One side of a steered wheel's fork, which also houses the gears that drive the wheel. Datum: wheel axis on the face toward the wheel; y up, z away from the wheel.

- Axle bearing: 62 × 16 mm, entered at z 0, up to 8 kN; retainer 92 mm across, four M4 on a 78 mm circle.
- Gears at y 0, 103 and 162: tips 136, 78 and 48 mm, z 20.5 to 46.5, in grease.
- Idler pin at y 103: 36 mm seat, with a 42 × 2.5 mm head at z 0.
- Reducer at y 162, on the wheel's side: 68 mm pilot, four M6 × 25 on an 80 mm circle, 36 mm pinion boss.
- A cover at z 60 carries the pin's other end and must be located exactly.
- Steering crown on top, y 215: M10 at x ±45, 8 mm dowels at ±22, all at z 23.
- Stay within x ±85 and above y −90.
- 40 a year.

Three shafts, a bearing and a reducer must keep their centres, so I mill all the seats into one block of 65 mm aluminium plate, faced on both sides to 60 mm. At 40 a year a casting would need a pattern and the same machining.

The gear rooms are cut from the cover's side, 2.5 mm clear of the tips, and leave a 19.5 mm floor toward the wheel. The bearing enters that floor from the other side and stops on a 3.5 mm lip. It presses with 8,000 / (62 × 16) = 8 MPa, which aluminium bears easily.

The outside is round about the axle, at 82 mm, which leaves 11.5 mm round the largest gear. It narrows to 124 mm at the top. The M10 threads are 22 mm deep, as aluminium needs more length than steel.

The reducer's screws sit in deep counterbores with 12 mm under their heads. Two 8 mm dowels locate the cover, and nine M4 screws close it.

The part in FreeCAD (millimetres):

```python
"""Gear case. z = 0 faces the wheel; y is up from the axle."""

import math
import FreeCAD as App
import Part
from FreeCAD import Vector

WHEEL_D = 200
AXLE_Z = WHEEL_D / 2
BEARING_D, BEARING_W = 62, 16  # 6206 in an H7 seat: it locates the axle, and the bearing in the fork's other side floats
RETAINER_PCD = 78
FORK_Y = 45
FORK_TOP = 315
FORK_HALF = 62
CASE_R = 82
CASE_WALL = 19.5
CASE_T = 60
MODULE = 2
AXLE_TEETH = 66
IDLER_TEETH = 37
PINION_TEETH = 22
GEAR_ROOM = 2.5
IDLER_Z = AXLE_Z + MODULE * (AXLE_TEETH + IDLER_TEETH) / 2
PINION_Z = IDLER_Z + MODULE * (IDLER_TEETH + PINION_TEETH) / 2
IDLER_SEAT = 36
IDLER_HEAD = 42
IDLER_HEAD_T = 2.5
BEARING_RELIEF, SHAFT_HOLE, PILOT_DEEP, REDUCER_GRIP = 54, 40, 3.5, 12
CASE_THREAD = (4, 11)
CROWN_THREAD = (10, 22)
CROWN_PIN_HOLE = (8, 11)
CASE_SCREWS = [(0, 24), *[(s * x, z) for x, z in ((66, 62), (65, 138), (54, 215), (50, 280)) for s in (-1, 1)]]
CASE_PIN_AT = (56, 182)  # dowels of the gear cover
CROWN_Y, CROWN_SCREW_X, CROWN_PIN_X = 68, 45, 22  # screws and dowels of the gear case
ANGLE_PILOT = 68
ANGLE_PCD = 80
PITCH = {3: 0.5, 4: 0.7, 5: 0.8, 6: 1, 8: 1.25, 10: 1.5, 12: 1.75, 20: 2.5}
CLEAR = {3: 3.4, 4: 4.5, 5: 5.5, 6: 6.6, 8: 9, 10: 11, 12: 13.5, 20: 22}
HEAD_ROOM = {6: 11, 10: 18}
UP = Vector(0, 0, 1)
DOWN = Vector(0, 0, -1)


def polar(radius, degrees):
    return radius * math.cos(math.radians(degrees)), radius * math.sin(math.radians(degrees))


def ring_of(radius, count, start=0):
    return [polar(radius, start + 360 * k / count) for k in range(count)]


RETAINER_SCREWS = ring_of(RETAINER_PCD / 2, 4, 45)


def lobed(radius, top):
    """A side of the fork: round about the axle and square at the top, seen along the axle."""
    reach = math.hypot(FORK_HALF, top)
    x, y = polar(radius, math.degrees(math.atan2(top, FORK_HALF) - math.acos(radius / reach)))
    right, left = Vector(x, y, 0), Vector(-x, y, 0)
    sides = Part.makePolygon([right, Vector(FORK_HALF, top, 0), Vector(-FORK_HALF, top, 0), left])
    arc = Part.Arc(left, Vector(0, -radius, 0), right).toShape()
    return Part.Face(Part.Wire(sides.Edges + [arc]))


def tip_d(module, teeth):
    return module * (teeth + 2)


def sink(at, direction, diameter, depth):
    return [Part.makeCylinder(diameter / 2, depth, at, direction)]


def tapped(at, direction, size, depth):
    """A blind tapped hole, drilled three pitches deeper than its thread."""
    thread = sink(at, direction, size, depth)
    drill = sink(at, direction, round(size - PITCH[size], 1), depth + 3 * PITCH[size])
    return thread + drill


FORK_H = FORK_TOP - AXLE_Z
REDUCER_SCREWS = [(x, PINION_Z - AXLE_Z + y) for x, y in ring_of(ANGLE_PCD / 2, 4, 45)]
CASE_COVER_SCREWS = [(x, z - AXLE_Z) for x, z in CASE_SCREWS]
CASE_PINS = [(s * CASE_PIN_AT[0], CASE_PIN_AT[1] - AXLE_Z) for s in (-1, 1)]
GEAR_ROOMS = [(z - AXLE_Z, tip_d(MODULE, teeth) / 2 + GEAR_ROOM) for z, teeth in ((AXLE_Z, AXLE_TEETH), (IDLER_Z, IDLER_TEETH), (PINION_Z, PINION_TEETH))]


def meet(low, high):
    """The left and right points where the circles of two gear rooms cross."""
    (y1, r1), (y2, r2) = low, high
    gap = y2 - y1
    rise = (gap**2 + r1**2 - r2**2) / (2 * gap)
    half = math.sqrt(r1**2 - rise**2)
    return Vector(-half, y1 + rise, 0), Vector(half, y1 + rise, 0)


def gear_rooms():
    """The joined outline of the three gear rooms."""
    (axle_y, axle_r), (idler_y, idler_r), (pinion_y, pinion_r) = GEAR_ROOMS
    left1, right1 = meet(GEAR_ROOMS[0], GEAR_ROOMS[1])
    left2, right2 = meet(GEAR_ROOMS[1], GEAR_ROOMS[2])
    arcs = [
        Part.Arc(left1, Vector(0, axle_y - axle_r, 0), right1),
        Part.Arc(right1, Vector(idler_r, idler_y, 0), right2),
        Part.Arc(right2, Vector(0, pinion_y + pinion_r, 0), left2),
        Part.Arc(left2, Vector(-idler_r, idler_y, 0), left1),
    ]
    return Part.Face(Part.Wire([arc.toShape() for arc in arcs]))


def crown_holes(depth):
    """Screw holes and dowel holes in the top of the gear case."""
    holes = []
    for s in (-1, 1):
        holes += tapped(Vector(s * CROWN_SCREW_X, FORK_H, depth), Vector(0, -1, 0), *CROWN_THREAD)
        holes += sink(Vector(s * CROWN_PIN_X, FORK_H, depth), Vector(0, -1, 0), *CROWN_PIN_HOLE)
    return holes


case = lobed(CASE_R, FORK_H).extrude(Vector(0, 0, CASE_T))
rooms = gear_rooms()
rooms.translate(Vector(0, 0, CASE_WALL))
case = case.cut(rooms.extrude(Vector(0, 0, CASE_T)))

axle = Vector(0, 0, 0)
idler = Vector(0, GEAR_ROOMS[1][0], 0)
pinion = Vector(0, GEAR_ROOMS[2][0], 0)
holes = sink(axle, UP, BEARING_D, BEARING_W)
holes += sink(axle, UP, BEARING_RELIEF, CASE_T)
holes += sink(idler, UP, IDLER_SEAT, CASE_T)
holes += sink(idler, UP, IDLER_HEAD + 1, IDLER_HEAD_T)
holes += sink(pinion, UP, SHAFT_HOLE, CASE_T)
holes += sink(pinion, UP, ANGLE_PILOT, PILOT_DEEP)
for x, y in REDUCER_SCREWS:
    holes += sink(Vector(x, y, CASE_T), DOWN, CLEAR[6], CASE_T)
    holes += sink(Vector(x, y, CASE_T), DOWN, HEAD_ROOM[6], CASE_T - REDUCER_GRIP)
for x, y in CASE_COVER_SCREWS:
    holes += tapped(Vector(x, y, CASE_T), DOWN, *CASE_THREAD)
for x, y in RETAINER_SCREWS:
    holes += tapped(Vector(x, y, 0), UP, *CASE_THREAD)
for x, y in CASE_PINS:
    holes += sink(Vector(x, y, CASE_T), DOWN, *CROWN_PIN_HOLE)
holes += crown_holes(CROWN_Y - FORK_Y)
for hole in holes:
    case = case.cut(hole)

result = case
Part.show(result)
```
